This case joins a motor to a spindle block and encloses the spur pair between them. Datum: the block's rear face, on the input shaft's axis.

- Block: four M6 threads, 31 mm each side and 37 mm above and below the axis. A sleeve, 78 mm across, stands 12 mm out of it; behind that is a 48 mm neck to 25 mm.
- Wheel: 67.5 mm outside, from 28 to 42 mm behind the datum. Pinion: 43.5 mm outside, 27 to 43 mm, on the motor's axis 52.5 mm below.
- Motor: flange face at 82 mm, 140 mm across, with a 52 mm boss reaching 36 mm forward. Four M5 threads on a 94 mm circle at 45 and 105 degrees each side of straight down. It weighs 7.9 kg and is 205 mm long.
- A housing's foot stands on 1 mm shims 48 mm above the axis: two M6 screws, 14 mm each side, 68.5 mm back.
- In front: the block is 80 mm wide and ends 45 mm below the axis. Under it an oil fitting reaches 12 mm behind the datum, 76 mm below the axis; its tube leaves sideways.
- The gears run in grease, refilled from outside.
- 120 a year; a pattern is affordable, a die isn't.

The motor's weight gives about 7.9 x 9.81 x 0.18 m = 14 N m at the front face, so stiffness and shape matter more than strength. A round motor seat joined to a square head suits a sand casting in A356. Most walls have 1.5 degrees of draft; front pad, rear face and top are milled.

From the front, a 78 mm recess takes the sleeve and a 76 mm chamber, 48 mm deep, takes the wheel. From the rear, a 52 mm bore locates the motor, and a 46 mm pocket takes the pinion. The two chambers overlap, so the gears mesh inside.

The lower front is hollowed into pockets between 4 mm ribs, with a 4.5 mm rim. They save metal and let the motor's M5 screws in from the front, onto spot faces in the pocket floors. The block's M6 screws enter from the rear through counterbores 42 mm deep.

The top has two M6 threads for the foot. An M8 x 1 plug hole in the rear face leads grease into the wheel's chamber.

The model, in build123d:

```python
"""Gear case."""

import math
from build123d import *

FAR = (1, 0, 0)
FRONT = (0, -1, 0)
REAR = (0, 1, 0)
SIDES = (-1, 1)
LEAD_IN = 0.5
PITCH = {3: 0.5, 4: 0.7, 5: 0.8, 6: 1, 8: 1.25, 10: 1.5}
CLEAR = {3: 3.4, 4: 4.5, 5: 5.5, 6: 6.6, 8: 9}
SINK_D = {3: 6, 4: 7.5, 5: 9.5, 6: 11}
POINT = math.tan(math.radians(20))
PLUG_THREAD = 8
BLOCK_REAR = 56
INPUT_Z = 45
SPUR_M = 1.5
WHEEL_TEETH = 43
PINION_TEETH = 27
MOTOR_Z = INPUT_Z - SPUR_M * (WHEEL_TEETH + PINION_TEETH) / 2
SLEEVE_D = 78
SLEEVE_FLANGE = 12
CASE_TOP = 93
FOOT_SCREW_X = 14
FOOT_Y = 124.5
CASE_REAR, CASE_FACE, CASE_FRONT_D, CASE_REAR_D, CASE_HEAD_W, CASE_SLAB_Z = 138, 70, 120, 136, 112, 54
CASE_RIB, CASE_RIM, CASE_HUB_D, CASE_POCKET_DEEP, CASE_RIB_STEP = 4, 4.5, 54, 27, 30
CASE_PAD_D, CASE_EAR_D, CASE_DRAFT = 86, 14, 1.5
CASE_DIMPLE_X, CASE_DIMPLE_Z, CASE_DIMPLE_W, CASE_DIMPLE_H, CASE_DIMPLE_DEEP = 47, 73, 9, 28, 10
CASE_CHAMBER_D, CASE_CHAMBER_Y, CASE_PINION_D, CASE_PINION_Y = 76, 104, 46, 78
CASE_SCREW_X, CASE_SCREW_RISE, CASE_SCREW_Y, CASE_PLUG_Z = 31, 37, 96, 76
SHIELD_PCD, SHIELD_ANGLES, SHIELD_SCREW_Y = 94, (45, 105, 255, 315), 99
SHIELD_BOSS_D = 52
SHIELD_BOSS_L = 36


def circle_of(pcd, angles, z=0):
    return [(pcd / 2 * math.cos(math.radians(a)), pcd / 2 * math.sin(math.radians(a)), z) for a in angles]


def pair(x, y, z):
    return [(side * x, y, z) for side in SIDES]


def facing(way, points):
    """Places on a face whose outward normal is way."""
    return [Plane(point, z_dir=way).location for point in points]


def about_motor(pcd, angles, y):
    """Points round the motor's axis. Here y counts from the spindle's axis, 56 mm ahead of the datum, and z from the block's underside, 45 mm below it."""
    return [(-b, y, MOTOR_Z - a) for a, b, _ in circle_of(pcd, angles)]


CASE_SCREWS = [(x * CASE_SCREW_X, INPUT_Z + z * CASE_SCREW_RISE) for x in SIDES for z in SIDES]


def half_section(*corners):
    """Half the section of a round piece. Corners: (diameter, z) or (diameter, z, chamfer)."""
    points, out = [Vector(c[0] / 2, 0, c[1]) for c in corners], []
    for k, (corner, point) in enumerate(zip(corners, points)):
        if len(corner) > 2:
            out += [point + (other - point).normalized() * corner[2] for other in (points[k - 1], points[(k + 1) % len(points)])]
        else:
            out.append(point)
    return Face(Wire.make_polygon(out))


def hole(*corners):
    add(Solid.revolve(half_section(*corners), 360, Axis.Z), mode=Mode.SUBTRACT)


def drilled(d, depth, point=0):
    hole((0, 1), (d, 1), (d, -depth), (0, -depth - point * d / 2))


def tapped(d, depth, pitch=None, through=False, above=0):
    pitch = pitch or PITCH[d]
    core, floor = round(d - pitch, 1), depth + 2.5 * pitch
    hole((0, above), (d, above), (d, -depth), *([(0, -depth)] if through else [(core, -depth), (core, -floor), (0, -floor - POINT * core / 2)]))


def bored(*steps):
    """A stepped bore, (diameter, depth) after (diameter, depth), with a lead-in."""
    corners, z = [(0, 0), (steps[0][0] + 2 * LEAD_IN, 0)], LEAD_IN
    for d, depth in steps:
        corners, z = corners + [(d, -z), (d, -depth)], depth
    hole(*corners, (0, -z))


def counterbored(screw, sink, depth):
    hole((0, 0), (SINK_D[screw], 0), (SINK_D[screw], -sink), (CLEAR[screw], -sink), (CLEAR[screw], -depth), (0, -depth))


def case_plane(y):
    """A cross section of the gear case, seen from the front; the case's origin is on the input axis in its front face."""
    return Plane((0, y - BLOCK_REAR, -INPUT_Z), x_dir=FAR, z_dir=FRONT)


def drafted(sketch, start, end):
    """Lofts sketch(grown) from y = start to y = end, grown by the draft."""
    grown = (end - start) * math.tan(math.radians(CASE_DRAFT))
    return [Solid.make_loft([case_plane(start) * a.outer_wire(), case_plane(end) * b.outer_wire()], ruled=True) for a, b in zip(sketch(0), sketch(grown))]


def case_pad(grown):
    """The face that bears on the slotted block: a ring with an ear for each lower screw."""
    with BuildSketch(mode=Mode.PRIVATE) as pad:
        with Locations((0, INPUT_Z)):
            Circle(CASE_PAD_D / 2 + grown)
        for side in SIDES:
            SlotArc(Edge.make_line((0, INPUT_Z), (side * CASE_SCREW_X, INPUT_Z - CASE_SCREW_RISE)), CASE_EAR_D + 2 * grown)
        fillet([corner for corner in pad.vertices() if abs(math.hypot(corner.X, corner.Y - INPUT_Z) - CASE_PAD_D / 2 - grown) < 0.01 and corner.Y < INPUT_Z - 1], 4 - grown)
    return pad.faces()


def case_pockets(inset):
    faces, top = [], -2 * CASE_RIB_STEP
    for side in SIDES:
        for start, end in [(top, 0), *[(a, a + CASE_RIB_STEP) for a in range(0, 90, CASE_RIB_STEP)]]:
            ways = [Vector(side * math.cos(math.radians(a)), -math.sin(math.radians(a))) for a in (start, (start + end) / 2, end)]
            apex = ways[1] * ((CASE_RIB / 2 + inset) / math.sin(math.radians(end - start) / 2)) + Vector(0, MOTOR_Z)
            with BuildSketch(mode=Mode.PRIVATE) as pocket:
                Polygon(*[apex, *[apex + way * CASE_REAR_D for way in ways]][::-side], align=None)
                with Locations((0, MOTOR_Z)):
                    Circle(CASE_FRONT_D / 2 - CASE_RIM - inset, mode=Mode.INTERSECT)
                    Circle(CASE_HUB_D / 2 + inset, mode=Mode.SUBTRACT)
                if start == top:  # the upper pocket ends beside the pad's ear
                    Rectangle(2 * (CASE_SCREW_X + 1 + inset) + CASE_EAR_D, CASE_REAR_D, mode=Mode.SUBTRACT)
                fillet(pocket.vertices(), 3 - inset)
            faces.append(pocket.face())
    return faces


def case_dimples(inset):
    with BuildSketch(mode=Mode.PRIVATE) as dimples:
        with Locations(*pair(CASE_DIMPLE_X + 1, CASE_DIMPLE_Z, 0)):
            SlotOverall(CASE_DIMPLE_H - 2 * inset, CASE_DIMPLE_W - 2 * inset, rotation=90)
    return dimples.faces().sort_by(Axis.X)


def gear_case_casting(stock=0):
    """The case as cast, with stock on its pad, top and rear face."""
    def head(low):
        def outline(grown):
            with BuildSketch(mode=Mode.PRIVATE) as sketch:
                with Locations((0, low - grown)):
                    RectangleRounded(CASE_HEAD_W - 2 + 2 * grown, CASE_TOP + 2 - low + 2 * grown, 2 + grown, align=(Align.CENTER, Align.MIN))
            return sketch.faces()
        return outline

    rear = CASE_REAR + stock
    with BuildPart() as casting:
        with Locations(*facing(REAR, [(0, CASE_FACE - BLOCK_REAR, MOTOR_Z - INPUT_Z)])):
            add(Solid.revolve(half_section((0, 0), (CASE_FRONT_D, 0, 1), (CASE_REAR_D, CASE_REAR - CASE_FACE - 6), (CASE_REAR_D + 0.2, rear - CASE_FACE), (0, rear - CASE_FACE)), 360, Axis.Z))
        add(drafted(head(CASE_SLAB_Z), BLOCK_REAR - stock, rear))
        add(drafted(lambda grown: head(MOTOR_Z + CASE_HEAD_W / 4)(grown - 1), CASE_FACE + 1, rear))
        add(drafted(case_pad, BLOCK_REAR - stock, CASE_FACE + 2))
        for pocket in drafted(case_pockets, CASE_FACE - 1, CASE_FACE + CASE_POCKET_DEEP) + drafted(case_dimples, BLOCK_REAR - stock, BLOCK_REAR + CASE_DIMPLE_DEEP):
            add(pocket.fillet(2, pocket.faces().sort_by(Axis.Y)[-1].edges()), mode=Mode.SUBTRACT)
    return casting.part


at = lambda points: [(x, y - BLOCK_REAR, z - INPUT_Z) for x, y, z in points]
with BuildPart() as case:
    add(gear_case_casting())
    split(bisect_by=Plane.XY.offset(CASE_TOP - INPUT_Z), keep=Keep.BOTTOM)
    with Locations(*facing(FRONT, [(0, 0, 0)])):
        bored((SLEEVE_D, SLEEVE_FLANGE), (CASE_CHAMBER_D, CASE_CHAMBER_Y - BLOCK_REAR))
    with Locations(*facing(REAR, at([(0, CASE_REAR, MOTOR_Z)]))):
        bored((SHIELD_BOSS_D, SHIELD_BOSS_L + 1), (CASE_PINION_D, CASE_REAR - CASE_PINION_Y))
    with Locations(*facing(REAR, at([(x, CASE_REAR, z) for x, z in CASE_SCREWS]))):
        counterbored(6, CASE_REAR - CASE_SCREW_Y, CASE_REAR - BLOCK_REAR)
    with Locations(*facing(FRONT, at(about_motor(SHIELD_PCD, SHIELD_ANGLES, SHIELD_SCREW_Y - 3)))):
        counterbored(5, 3, CASE_REAR - SHIELD_SCREW_Y + 3)
    with Locations(*at(pair(FOOT_SCREW_X, FOOT_Y, CASE_TOP))):
        tapped(6, 12)
    with Locations(*facing(REAR, at([(0, CASE_REAR, CASE_PLUG_Z)]))):  # grease for the spur pair goes in here
        tapped(PLUG_THREAD, 8, 1)
        drilled(PLUG_THREAD - 1, CASE_REAR - CASE_CHAMBER_Y)

result = case.part
```
